Each rotor hub of a drone is two flat plates, one above the other, with the arms hinged between them. When one rotor pulls harder than its opposite, the plates try to slide over each other. Webs between them must stop that; one design has to serve all four places.

- The plates' inner faces are 90 mm apart.
- Each plate has a row of M6 clearance holes at ±34 and ±100 mm from the web's middle. Screws can be reached only from outside the hub.
- Where it runs across a hub, it must fit between side walls 262 mm apart.
- Worst case: one rotor at 560 N and the other idle puts 1.65 kN of upright shear through the web.
- Three cable bundles cross it at mid-height, at the middle and 68 mm to each side. Each needs a 35 mm opening.
- 80 a year.

A channel suits this: its web takes the shear and its two flanges lie against the plates. It is laser-cut from 3 mm 5052-H32, which bends without cracking at a 4 mm inside radius, then folded twice and anodised.

The cable ports are 44 mm, so a rubber bush still leaves the 35 mm opening. Beside a port, (90 - 44) × 3 = 138 mm² remains, and 1.65 kN gives 12 MPa on average. Between ports there are 24 mm of metal.

At 226 mm long the channel reaches 13 mm past its outer screws and fits between the walls. Along each flange the shear adds up to 1,650 / 90 × 226 = 4.1 kN, or about 1 kN for each of the four screws.

Nobody can hold a nut inside the hub, so the 26 mm flanges carry pressed-in M6 clinch nuts. Their holes are drilled after folding, so that the upper and lower rows line up.

The part in FreeCAD (millimetres):

```python
"""Shear web, drawn lying on its outer face: x runs along it, y is upright in the hub, and the flanges rise along z. The origin is the middle of that face."""

import FreeCAD as App
import Part
from FreeCAD import Vector

BEND_T, BEND_R = 3, 4
HUB_GAP = 90
WEB_L = 226
WEB_FLANGE = 26
WEB_SCREWS = (-100, -34, 34, 100)
WEB_PORT_D = 44
WEB_PORT_PITCH = 68
CLINCH_M6 = (8.7, 11, 4)

BEND_OUT = BEND_T + BEND_R
WEB_HOLE = WEB_FLANGE - 10
WEB_PORTS = [(k * WEB_PORT_PITCH, 0, 0) for k in (-1, 0, 1)]


def edges_at(shape, z, length):
    """The edges of one length whose middles are at height z."""
    return [e for e in shape.Edges if abs(e.CenterOfMass.z - z) < 1e-4 and abs(e.Length - length) < 1e-4]


def make_shear_web():   # a channel between a hub's plates: one across each hub, and one more on each side of the rear hub
    outer = HUB_GAP / 2
    inner = outer - BEND_T
    half = [(outer, 0), (outer, WEB_FLANGE), (inner, WEB_FLANGE), (inner, BEND_T)]
    points = half + [(-y, z) for y, z in reversed(half)]
    profile = Part.makePolygon([Vector(-WEB_L / 2, y, z) for y, z in points + points[:1]])
    web = Part.Face(profile).extrude(Vector(WEB_L, 0, 0))

    # bends, then the flanges' corners
    web = web.makeFillet(BEND_R, edges_at(web, BEND_T, WEB_L))
    web = web.makeFillet(BEND_OUT, edges_at(web, 0, WEB_L))
    web = web.makeFillet(5, edges_at(web, WEB_FLANGE, BEND_T))

    ports = [Part.makeCylinder(WEB_PORT_D / 2, BEND_T + 2, Vector(*p) - Vector(0, 0, 1)) for p in WEB_PORTS]
    # each screw hole runs through both flanges
    holes = [Part.makeCylinder(CLINCH_M6[0] / 2, HUB_GAP + 2, Vector(x, -outer - 1, WEB_HOLE), Vector(0, 1, 0))
             for x in WEB_SCREWS]
    return web.cut(ports + holes)


result = make_shear_web()
Part.show(result)
```
